This shaft carries the impeller of a submerged slurry pump and is driven through a jaw coupling. Zero is the front face of the impeller's hub, and lengths run toward the motor.

- Impeller hub: 0 to 47, bore 30 mm, keyway 8 mm wide, held by a washer and an M12 screw at the front.
- Face seal for a 35 mm shaft: 47 to 77.
- Lip seals, 35 mm: 123 to 130 and 247 to 254.
- Two taper roller bearings, 35 mm bore. Their inner rings' broad faces look at each other, at 154.25 and 212.75.
- Coupling hub: 257 to 292, bore 30 mm, keyway 8 mm wide.

Torque peaks at 110 N m at 1,800 rpm. The volute pushes the impeller sideways with up to 1.3 kN, at about 11 mm. Slurry reaches the front end only through gaps; the bearings run in oil, and the coupling in a closed dry room. We need 60 a year.

I work inward from both ends. The hubs set 30 mm at the ends, and seals and bearings set 35 mm between. A 43 mm collar, 58.5 mm long, gives both bearings a shoulder to push against. The diameters fall toward each end, so everything goes on from its own side. The bearings' inner rings don't slide on cold: the whole 35 mm length is 13 µm over size, and the lower ring has to pass almost 90 mm of it, where the seals run. Ground to m5, it may be up to 20 µm over, and with a bore up to 12 µm under size, a ring is up to 32 µm too tight. Heated to 120 °C it grows by about 40 µm, and slides without scoring the shaft.

The shaft begins 2 mm inside the impeller's hub. The washer therefore presses on the hub and not on the shaft, and clamps it against the step at 47.

Bending is worst at the lower bearing: 1.3 kN x 134 mm on 35 mm diameter gives 41 MPa. Torsion is worst at the keyseats, and even a plain 26 mm core sees only 32 MPa. That leaves 42CrMo4 a wide margin for stones that hit the vanes.

It is turned, and two closed keyseats, 32 mm long and 4 mm deep, are milled in. The 35 mm lengths are then ground to m5, 9 to 20 µm over size. Where the lip seals run, the wheel plunges without lengthwise feed and leaves Ra 0.2 to 0.8 µm, because the fine spiral left by turning would pump oil past the lips. The M12 thread in the front end is 26 mm deep.

CAD program (FreeCAD, mm):

```python
"""Pump shaft. The front face of the impeller's hub is z = 74, and z rises toward the motor."""

import FreeCAD as App
import Part
from FreeCAD import Vector

PITCH = {3: 0.5, 4: 0.7, 5: 0.8, 6: 1, 8: 1.25, 10: 1.5, 12: 1.75, 16: 2, 20: 2.5}  # ISO 261 coarse
G14, G38, G34 = (13.157, 1.337), (16.662, 1.337), (26.441, 1.814)  # ISO 228 pipe threads: diameter, pitch
TAP_DRILL = {G14: 11.8, G38: 15, G34: 24.5, (8, 1.25): 6.8, (12, 1.75): 10.2}  # all others: diameter less pitch
SEAT = 0.013
AXLE_TAP = 26
T30207 = (35, 72, 18.25, 17, 15, 8.7, 17, 13.856, 11.931, -117.359, 129.395)
KEY_8 = (8, 7, 32, 4)
HUB_FROM = 74
HUB_TO = 121
PUMP_KEY_D = 30
LOWER_CUP = 210
UPPER_CUP = 305
COUPLING_Z = 331
COUPLING_HUB_L = 35
PUMP_SHAFT_TOP = COUPLING_Z + COUPLING_HUB_L
DOWN = Vector(0, 0, -1)
FLIP = App.Rotation(Vector(1, 0, 0), 180)


def half_section(*corners):
    """The section of a round piece through corners (diameter, z), to be revolved about z."""
    points = [Vector(d / 2, 0, z) for d, z in corners]
    return Part.Face(Part.makePolygon(points + points[:1]))


def bore(piece, places, d, depth):
    """Plain holes down from the places, in the piece."""
    for place in places:
        hole = Part.makeCylinder(d / 2, depth, Vector(0, 0, 0), DOWN)
        piece = piece.cut(hole.transformed(place.toMatrix()))
    return piece


def drill(piece, places, d, depth):
    """Blind holes that end in the drill's point."""
    piece = bore(piece, places, d, depth)
    for place in places:
        point = Part.makeCone(d / 2, 0, 0.3 * d, Vector(0, 0, -depth), DOWN)
        piece = piece.cut(point.transformed(place.toMatrix()))
    return piece


def tap_drill(thread):
    return TAP_DRILL.get(thread) or round(thread[0] - thread[1], 1)


def tap(piece, places, size, depth):
    """Blind metric threads, drilled three pitches deeper."""
    piece = drill(piece, places, tap_drill((size, PITCH[size])), depth + 3 * PITCH[size])
    return bore(piece, places, size, depth)


def keyseat(piece, key, d, z):
    """The closed keyway in a shaft along z, on its +x side."""
    x, r = d / 2 - key[3], key[0] / 2
    low, high = z - key[2] / 2, z + key[2] / 2
    a, b = Vector(x, -r, low + r), Vector(x, r, low + r)
    c, e = Vector(x, r, high - r), Vector(x, -r, high - r)
    seat = Part.Wire([
        Part.Arc(a, Vector(x, 0, low), b).toShape(),
        Part.LineSegment(b, c).toShape(),
        Part.Arc(c, Vector(x, 0, high), e).toShape(),
        Part.LineSegment(e, a).toShape(),
    ])
    return piece.cut(Part.Face(seat).extrude(Vector(key[1], 0, 0)))


PUMP_SHAFT_FROM = HUB_FROM + 2
PUMP_KEYS = ((HUB_FROM + HUB_TO) / 2, (COUPLING_Z + PUMP_SHAFT_TOP) / 2)

end, d, low, high = PUMP_KEY_D - 0.02, T30207[0] + SEAT, LOWER_CUP + T30207[2], UPPER_CUP - T30207[2]
section = half_section(
    (0, PUMP_SHAFT_FROM), (end - 2, PUMP_SHAFT_FROM), (end, PUMP_SHAFT_FROM + 1), (end, HUB_TO),
    (d - 1, HUB_TO), (d, HUB_TO + 1.5), (d, low), (43, low), (43, high), (d, high),
    (d, COUPLING_Z - 1.5), (d - 1, COUPLING_Z), (end, COUPLING_Z), (end, PUMP_SHAFT_TOP - 1),
    (end - 2, PUMP_SHAFT_TOP), (0, PUMP_SHAFT_TOP))
shaft = section.revolve(Vector(0, 0, 0), Vector(0, 0, 1), 360)
for z in PUMP_KEYS:
    shaft = keyseat(shaft, KEY_8, PUMP_KEY_D, z)
shaft = tap(shaft, [App.Placement(Vector(0, 0, PUMP_SHAFT_FROM), FLIP)], 12, AXLE_TAP)

result = shaft
Part.show(result)
```
